- Foot of a six-axis robot arm, used wet and outdoors. It houses the drive that turns the arm. Heights are from the mounting face, angles about the vertical axis.
- Pedestal, 175 mm square: four M8 on a 166 mm circle at 45°; 6 mm dowels on a 164 mm circle at 30° and 210°.
- Drive, fitted from below, front face at 160 mm: lip seal 110 x 8 at the top; bearing 110 x 13 starting 16 mm down, held by twelve M5 on a 100 mm circle and a 5 mm pin at 135°. A 79 mm inner ring must turn freely. The drive reaches 150 mm down.
- A 114 mm link turns 1 mm above.
- Lid below: 145.6 x 3.8 mm, 125.9 mm spigot with O-ring, six M3 on a 136 mm circle.
- Supply socket M20 x 1.5 at 50 mm, 114°; vent M12 x 1.5 at 28 mm, 90°.
- Peak 300 N m, tilting or turning.
- 100 a year.

A hundred a year doesn't pay for a casting pattern, and most of this shape is round, so it is turned from 6061-T6 bar and then milled.

The neck is 115 mm over a 110 mm bore, a wall of 2.5 mm. At 300 N m that sees 300,000 / 24,300 = 12 MPa. Further down the bore opens to 126 mm for the leads and the lid's spigot.

The bolt circle needs a foot of 186 mm, which would overhang the pedestal, so four flats cut it to 156 mm. Pockets 25 mm wide run out to the side and leave 8 mm of foot under each bolt, with open access for a key.

An 8 mm wall behind the seal carries the drive's threads, and its 84 mm opening clears the inner ring. The socket gets a flat 28 mm seat square to the cone, so that its O-ring bears evenly. The vent sits on a flat that is there already.

The part in FreeCAD (millimetres):

```python
"""Base."""

import math
import FreeCAD as App
import Part
from FreeCAD import Vector

SEAL_DEPTH, WALL_DEPTH, SEAT_DEPTH = 8, 16, 22  # behind a housing's front face: the seal's floor, the bearing's shoulder, the end of its pilot
DOWEL_PRESS = 0.02
CLEARANCE = {2.5: 2.9, 3: 3.4, 4: 4.5, 5: 5.5, 6: 6.6, 8: 9}

LARGE = dict(  # axes 1 and 2: strain wave gear size 32, motor 76
    seal_d=110, wall_bore=84,
    seat_d=110, seat_pcd=100, seat_n=12, seat_thread=5)  # one ring of screws holds bearing, gear and motor
BASE_H, NECK_D, NECK_Z, BODY_TOP, BODY_FOOT = 160, 115, 139, (134, 123), (138, 66)
FOOT_D, FOOT_SQUARE, FOOT_RIM, BOLT_PCD, BOLT_SEAT, BOLT_POCKET = 186, 156, 10, 166, 8, 25
NECK_BORE, NECK_DEPTH, BASE_BORE = 110.2, 32, 126
LID_D = 146
LID_T = 4
LID_PCD = 136
LID_N = 6
FOOT_DOWEL, FOOT_DOWEL_R, FOOT_DOWEL_ANGLES = (6, 8), 82, (30, 210)
INLET_ANGLE = 114
INLET_Z = 50
INLET_SEAT = 28
INLET_THREAD = 20
VENT_Z = 28
VENT_THREAD = 12
BASE_DRIVE_TURN = 120

X, Y, Z = Vector(1, 0, 0), Vector(0, 1, 0), Vector(0, 0, 1)


def section(corners):
    """A half section in XZ from (diameter, z) corners; a third number chamfers the corner, or rounds it if negative."""
    points = [Vector(d / 2, 0, z) for d, z, *_ in corners]
    edges, ends = [], []
    for i, (_, _, *edge) in enumerate(corners):
        p = points[i]
        start = end = p
        if edge:
            back = (points[i - 1] - p).normalize()
            ahead = (points[(i + 1) % len(points)] - p).normalize()
            if edge[0] > 0:
                start, end = p + back * edge[0], p + ahead * edge[0]
                edges.append(Part.LineSegment(start, end).toShape())
            else:
                r, half = -edge[0], back.getAngle(ahead) / 2
                start, end = p + back * (r / math.tan(half)), p + ahead * (r / math.tan(half))
                middle = p + (back + ahead).normalize() * (r / math.sin(half) - r)
                edges.append(Part.Arc(start, middle, end).toShape())
        ends.append((start, end))
    for i in range(len(ends)):
        edges.append(Part.LineSegment(ends[i - 1][1], ends[i][0]).toShape())
    return Part.Face(Part.Wire(Part.sortEdges(edges)[0]))


def raised(corners, by):
    return [(d, z + by, *edge) for d, z, *edge in corners]


def polar(r, angle):
    return r * math.cos(math.radians(angle)), r * math.sin(math.radians(angle))


def circle_of(pcd, count, start=0):
    return [polar(pcd / 2, start + 360 * k / count) for k in range(count)]


def pos(x, y, z):
    return App.Placement(Vector(x, y, z), App.Rotation())


def rot(axis, angle):
    return App.Placement(Vector(0, 0, 0), App.Rotation(axis, angle))


def radial(angle, r, z):
    """A place on a barrel, its z pointing outward."""
    return rot(Z, angle) * pos(r, 0, z) * rot(Y, 90)


def drill(shape, d, depth, places, on):
    """Holes from the plane `on` down its -z."""
    down = on.Rotation.multVec(Vector(0, 0, -1))
    return shape.cut([Part.makeCylinder(d / 2, depth, on.multVec(Vector(x, y, 0)), down) for x, y in places])


FLIP = rot(X, 180)


def seat_holes(m):
    return circle_of(m["seat_pcd"], m["seat_n"])


def seat_pin(m):
    return [polar(m["seat_pcd"] / 2, 180 / m["seat_n"])]


def drive_seat(m, room):
    """Seal recess, front wall and the pilot for the crossed roller bearing, which opens into a bore of diameter `room`."""
    lead_in = (room - m["seat_d"]) / 2
    return [(m["seal_d"], 0, 0.5), (m["seal_d"], -SEAL_DEPTH), (m["wall_bore"], -SEAL_DEPTH), (m["wall_bore"], -WALL_DEPTH),
            (m["seat_d"], -WALL_DEPTH), (m["seat_d"], 1 - lead_in - SEAT_DEPTH), (room, -SEAT_DEPTH)]


def cut_seat_holes(shape, m, front):
    """The threads in a front wall, and the hole for the pin that lines the drive's parts up with them."""
    floor = front * pos(0, 0, -SEAL_DEPTH)
    shape = drill(shape, m["seat_thread"], WALL_DEPTH - SEAL_DEPTH, seat_holes(m), floor)
    return drill(shape, m["seat_thread"] - DOWEL_PRESS, WALL_DEPTH - SEAL_DEPTH, seat_pin(m), floor)


BASE_OUTSIDE = [(FOOT_D, 0, 0.5), (FOOT_D, FOOT_RIM), BODY_FOOT, (*BODY_TOP, -14), (NECK_D, NECK_Z, -8), (NECK_D, BASE_H, 0.5)]
BASE_INSIDE = [*raised(drive_seat(LARGE, NECK_BORE), BASE_H), (NECK_BORE, BASE_H - NECK_DEPTH), (BASE_BORE, BASE_H - NECK_DEPTH - 10),
               (BASE_BORE, LID_T, 1), (LID_D, LID_T), (LID_D, 0, 0.5)]
FOOT_BOLTS = circle_of(BOLT_PCD, 4, 45)
LID_HOLES = circle_of(LID_PCD, LID_N)
FOOT_DOWELS = [polar(FOOT_DOWEL_R, a) for a in FOOT_DOWEL_ANGLES]
CONE_SLOPE = math.degrees(math.atan((FOOT_D - BODY_FOOT[0]) / 2 / (BODY_FOOT[1] - FOOT_RIM)))
INLET_R, INLET_SINK = FOOT_D / 2 - (INLET_Z - FOOT_RIM) * math.tan(math.radians(CONE_SLOPE)), 2
INLET_FACE = rot(Z, INLET_ANGLE) * pos(INLET_R, 0, INLET_Z) * rot(Y, 90 - CONE_SLOPE) * pos(0, 0, -INLET_SINK)
BASE_FRONT = pos(0, 0, BASE_H) * rot(Z, BASE_DRIVE_TURN)
VENT_FACE = radial(90, FOOT_SQUARE / 2, VENT_Z)
BLIND_M3, PORT_DEPTH = 8, 20

base = section(BASE_OUTSIDE + BASE_INSIDE).revolve(Vector(0, 0, 0), Z, 360)
base = base.common(Part.makeBox(FOOT_SQUARE, FOOT_SQUARE, 3 * BASE_H, Vector(-FOOT_SQUARE / 2, -FOOT_SQUARE / 2, -1.5 * BASE_H)))

# pockets over the foot bolts, open to the outside
near, far, half = BOLT_PCD / 2, BOLT_PCD / 2 + BOLT_POCKET, BOLT_POCKET / 2
a, b = Vector(near, -half, BOLT_SEAT), Vector(far, -half, BOLT_SEAT)
c, d = Vector(far, half, BOLT_SEAT), Vector(near, half, BOLT_SEAT)
slot = Part.Wire([
    Part.LineSegment(a, b).toShape(),
    Part.Arc(b, Vector(far + half, 0, BOLT_SEAT), c).toShape(),
    Part.LineSegment(c, d).toShape(),
    Part.Arc(d, Vector(near - half, 0, BOLT_SEAT), a).toShape(),
])
pocket = Part.Face(slot).extrude(Vector(0, 0, BODY_FOOT[1]))
base = base.cut([pocket.rotated(Vector(0, 0, 0), Z, 45 + 90 * k) for k in range(4)])

base = drill(base, CLEARANCE[8], BOLT_SEAT, FOOT_BOLTS, pos(0, 0, BOLT_SEAT))
base = drill(base, *FOOT_DOWEL, [(x, -y) for x, y in FOOT_DOWELS], FLIP)
base = drill(base, 3, BLIND_M3, LID_HOLES, pos(0, 0, LID_T) * FLIP)
base = cut_seat_holes(base, LARGE, BASE_FRONT)
base = drill(base, INLET_SEAT, 2 * INLET_SINK, [(0, 0)], INLET_FACE * pos(0, 0, 2 * INLET_SINK))
base = drill(base, INLET_THREAD, PORT_DEPTH, [(0, 0)], INLET_FACE)
base = drill(base, VENT_THREAD, PORT_DEPTH, [(0, 0)], VENT_FACE)

result = base.removeSplitter()
Part.show(result)
```
